Two cheeks hang each driven wheel under a field rover's frame. Take the wheel's centre as datum, with x sideways toward the cheek.

- Wheel: 350 x 85 mm.
- Bearing: its flange bears on a face at x = 60. Two M10 bolts lie 45 fore and aft at axle height, and a 28 mm spacer passes inward.
- Frame: two members 40 mm wide, undersides 205 up, M8 bolts at x = 28, 120 fore and aft.
- Motor bracket: same height, M6 screws at x = 28, 53 fore and aft.
- Backing plate: 4 mm steel, on the cheek's inner side, under the nuts of both bearing bolts.
- Retaining screw: M6, 70 above the axle, through the cheek into the backing plate.
- Chain cover: M5 screws 89 fore and aft, at 15, 100, 135 and 178 up.

The wheel must drop out with axle and bearings fitted. An air chuck must reach the valve at 58 mm radius. Each bearing, centred at x = 75, takes 250 N outward with 840 N upward, or 250 N inward with 390 N downward, in wet grass. 20 a year.

One folded plate does it: an upright web for the bearing and a top flange for the frame. I laser-cut and fold it from 5 mm 5052-H32.

The sideways force sets the thickness. Inward, 250 N on a 205 mm lever is 51 Nm, and the 390 N adds 18 Nm at the frame's bolts. The frame holds the flange only at its ends, under the two 40 mm members. Spread at 45 degrees over the 26 mm from the flange's free edge to the bolts, each end works over 66 mm, or 57 less its hole. Across 2 x 57 x 5 mm that is about 147 MPa. The alloy yields at about 190, so inward it holds by a factor of 1.3.

Outward it doesn't hold. The frame then bears on the flange where the bend begins, at x = 47.5. There the 250 N gives 51 Nm again, and the 840 N, 27.5 mm further out, adds 23. Spread at 45 degrees from the bolts' 13 mm heads over the 19.5 mm to that line, each end works over 46 mm. Across 2 x 46 x 5 mm that is about 194 MPa, which is past yield. The sheet must become 6 mm, thickened inward so that both outer faces stay. With a 9 mm inside bend the same sum gives 76 Nm across 2 x 43.5 x 6 mm, about 147 MPa, and a factor of 1.3.

For the wheel to drop out, the bearing's openings become slots that are open below: 30 mm wide for the spacer and 11 mm for each bolt. The wheel's load mostly pushes up, toward their closed ends. The backing plate bridges the slots under the nuts, and has closed holes for the bearing's bolts. The retaining screw ties it to a closed hole in the web, so something solid stops the axle from sliding down. The middle slot widens to 44 mm at the bottom for the air chuck.

Below the axle the web tapers from 204 to 152 mm. Holes for clinch nuts take the bracket's and cover's screws. The finish is anodising, since clamped bolts would settle into paint.

The part in CadQuery (millimetres):

```python
"""Fork cheek. Its three slots are open below: with the keeper screws out and the bearings' bolts slack, the wheel drops out with axle and bearings.

It is anodised, since the bolts would settle into paint."""

import cadquery as cq

SIDES = (-1, 1)  # left, right
STOUT_W = 40
PLATE = 5
CLEAR = {3: 3.4, 4: 4.5, 5: 5.5, 6: 6.6, 8: 9, 10: 11}  # ISO 273, medium
CLINCH_HOLE = {3: 4.2, 4: 5.4, 5: 6.4, 6: 8.7}
CROSS_BOTTOM = 380
FORK_DY = 120  # from the drive axle to the two members that carry its forks
WHEEL_D = 350
CHEEK_X = 60  # outer face
CHEEK_LIP = 2
CHEEK_BOLT_X = 28
CHEEK_BOTTOM = -72
CHEEK_TOE = 76
CHEEK_SHOULDER = 35
CHEEK_WAIST = 102  # half width at the axle
DROP_OUT = 30  # the axle's slot
VALVE_GAP = 44  # the slot's mouth, through which an air chuck reaches the valve
VALVE_R = 58
BEARING_BOLTS = 90  # UCFL204
KEEPER_Z = 70  # above the sprocket's teeth, between the chain's runs
BRACKET_BOLT_Y = 53
GUARD_HALF = 72
GUARD_FOOT = 26
GUARD_SCREW_Z = {"lower": (15, 100), "upper": (135, 178)}
CHEEK_TOP = CROSS_BOTTOM - WHEEL_D / 2

FORK_BOLTS = [(CHEEK_BOLT_X, s * FORK_DY) for s in SIDES]
KEEPER_SCREW = [(0, KEEPER_Z)]
BRACKET_SCREWS = [(CHEEK_BOLT_X, s * BRACKET_BOLT_Y) for s in SIDES]
GUARD_SCREWS = [(s * (GUARD_HALF + GUARD_FOOT - 9), z) for s in SIDES for rows in GUARD_SCREW_Z.values() for z in rows]

half = FORK_DY + STOUT_W / 2
bend = 1.5 * PLATE  # inside radius
web = cq.Workplane("YZ", origin=(CHEEK_X - PLATE, 0, 0))
flange = cq.Workplane("XY", origin=(0, 0, CHEEK_TOP - PLATE))

cheek = (
    cq.Workplane("XZ")
    .polyline([
        (CHEEK_X, CHEEK_BOTTOM),
        (CHEEK_X, CHEEK_TOP),
        (CHEEK_LIP, CHEEK_TOP),
        (CHEEK_LIP, CHEEK_TOP - PLATE),
        (CHEEK_X - PLATE, CHEEK_TOP - PLATE),
        (CHEEK_X - PLATE, CHEEK_BOTTOM),
    ])
    .close()
    .extrude(half, both=True)
    .edges(cq.selectors.NearestToPointSelector((CHEEK_X - PLATE, 0, CHEEK_TOP - PLATE)))
    .fillet(bend)
    .edges(cq.selectors.NearestToPointSelector((CHEEK_X, 0, CHEEK_TOP)))
    .fillet(bend + PLATE)
)

for s in SIDES:
    waste = [(s * CHEEK_TOE, CHEEK_BOTTOM), (s * half, CHEEK_BOTTOM), (s * half, CHEEK_TOP - CHEEK_SHOULDER), (s * CHEEK_WAIST, 0)]
    cheek = cheek.copyWorkplane(web).polyline(waste).close().cutBlind(PLATE)

for y, width in ((0, DROP_OUT), *((s * BEARING_BOLTS / 2, CLEAR[10]) for s in SIDES)):
    cheek = (
        cheek.copyWorkplane(web)
        .pushPoints([(y, CHEEK_BOTTOM)])
        .slot2D(-2 * CHEEK_BOTTOM + width, width, 90)
        .cutBlind(PLATE)
    )

result = (
    cheek.copyWorkplane(web)
    .pushPoints([(0, -VALVE_R - VALVE_GAP / 2)])
    .slot2D(2 * VALVE_GAP, VALVE_GAP, 90)
    .cutBlind(PLATE)
    .copyWorkplane(flange)
    .pushPoints(FORK_BOLTS)
    .circle(CLEAR[8] / 2)
    .cutBlind(PLATE)
    .copyWorkplane(web)
    .pushPoints(KEEPER_SCREW)
    .circle(CLEAR[6] / 2)
    .cutBlind(PLATE)
    .copyWorkplane(flange)
    .pushPoints(BRACKET_SCREWS)
    .circle(CLINCH_HOLE[6] / 2)
    .cutBlind(PLATE)
    .copyWorkplane(web)
    .pushPoints(GUARD_SCREWS)
    .circle(CLINCH_HOLE[5] / 2)
    .cutBlind(PLATE)
)
```
